- Limits the turn of a servo's output shaft when someone forces the horn by hand.
- Datum: the upper face of the output wheel, on the shaft's axis, z up. The arm sits on a hexagon 3.4 mm across flats, corners R0.2. With the shaft at its centre, one corner points to -x, and so must the arm.
- Ball bearing above, from z 0.90. Its inner ring is 5.0 mm across; the outer ring stands still and must not be touched.
- Two flat aluminium stop faces, yield about 276 MPa, must be met at ±100° from the centre. At contact each is parallel to the arm's centre line and 1.6 mm from it. It spans at least 4.0 to 4.7 mm from the axis along the arm, and z 0.15 to 1.00.
- The nearest wall is 5.25 mm from the axis.
- Torque 0.3 N m by hand; a control fault could bring 0.64 N m.
- Quantity: 2,000 a year.

The stop faces lie 1.6 mm off the arm's centre line, so the arm is 3.2 mm wide with flat, parallel sides. It reaches 5.1 mm and clears the wall by 0.15 mm.

The arm is 0.8 mm thick, 0.1 mm below the bearing's outer ring. A collar, 4.7 mm across, rises to z 0.90 and touches only the inner ring.

I count on 0.70 x 0.65 mm of contact, at a lever of 4.35 mm. By hand that is 69 N and 152 MPa. A fault at 0.64 N m gives 147 N and 323 MPa, which could dent the aluminium but not the arm: at the end of its R1.6 root the bending stress is 147 x 1.63 / 1.37 = 175 MPa.

Shock calls for toughness, so I use 42CrMo4, hardened and tempered. The arm is turned and milled on the end of the bar, parted off, and broached 0.02 mm over the hexagon for bonding.

The model, in CadQuery:

```python
"""Stop arm."""

import math

import cadquery as cq

UPPER_SEAM = 18.5
LEAD_IN = 0.15  # on both parts of a fit, 0.3 together
UPPER_BEARING_Z = 24.8
FIRST_WHEEL_B, SECOND_WHEEL_B, THIRD_WHEEL_B, OUTPUT_WHEEL_B = 0.4, 0.5, 1.1, 2.8
WHEEL_GAP = 0.15
FIRST_WHEEL_Z = UPPER_SEAM + WHEEL_GAP
SECOND_WHEEL_Z = FIRST_WHEEL_Z + FIRST_WHEEL_B + WHEEL_GAP
THIRD_WHEEL_Z = SECOND_WHEEL_Z + SECOND_WHEEL_B + WHEEL_GAP
OUTPUT_WHEEL_Z = THIRD_WHEEL_Z + THIRD_WHEEL_B + WHEEL_GAP
BOND_GAP = 0.02  # across the hexagon, for bonding
ARM_Z = OUTPUT_WHEEL_Z + OUTPUT_WHEEL_B
ARM_R, ARM_W, ARM_T, ARM_HUB_D, ARM_ROOT_R, ARM_TIP_R, ARM_COLLAR_D = 5.1, 3.2, 0.8, 5.2, 1.6, 0.2, 4.7
HEX_AF, HEX_CORNER_R = 3.4, 0.2  # carries the output wheel and the stop arm


def hexagon(across, height):
    return (
        cq.Workplane("XY")
        .polygon(6, across / math.cos(math.radians(30)))
        .extrude(height)
        .edges("|Z")
        .fillet(HEX_CORNER_R)
    )


def arm_outline():
    hub_r, side = ARM_HUB_D / 2, ARM_W / 2

    # centres of the root and tip roundings
    root_y = side + ARM_ROOT_R
    root_x = -math.sqrt((hub_r + ARM_ROOT_R) ** 2 - root_y**2)
    tip_y = side - ARM_TIP_R
    tip_x = -math.sqrt((ARM_R - ARM_TIP_R) ** 2 - tip_y**2)

    # where they meet the hub and the end of the arm
    on_hub = hub_r / (hub_r + ARM_ROOT_R)
    hub_x, hub_y = root_x * on_hub, root_y * on_hub
    on_end = ARM_R / (ARM_R - ARM_TIP_R)
    end_x, end_y = tip_x * on_end, tip_y * on_end

    return (
        cq.Workplane("XY")
        .moveTo(hub_x, -hub_y)
        .threePointArc((hub_r, 0), (hub_x, hub_y))
        .tangentArcPoint((root_x, side), relative=False)
        .lineTo(tip_x, side)
        .tangentArcPoint((end_x, end_y), relative=False)
        .threePointArc((-ARM_R, 0), (end_x, -end_y))
        .tangentArcPoint((tip_x, -side), relative=False)
        .lineTo(root_x, -side)
        .tangentArcPoint((hub_x, -hub_y), relative=False)
        .close()
    )


collar = cq.Workplane("XY").circle(ARM_COLLAR_D / 2).extrude(UPPER_BEARING_Z - ARM_Z)

result = (
    arm_outline()
    .extrude(ARM_T)
    .union(collar)
    .faces(">Z")
    .workplane(origin=(0, 0, 0))
    .cskHole(HEX_AF, HEX_AF + 2 * LEAD_IN, 90)
    .cut(hexagon(HEX_AF + BOND_GAP, UPPER_BEARING_Z - ARM_Z))
)
```
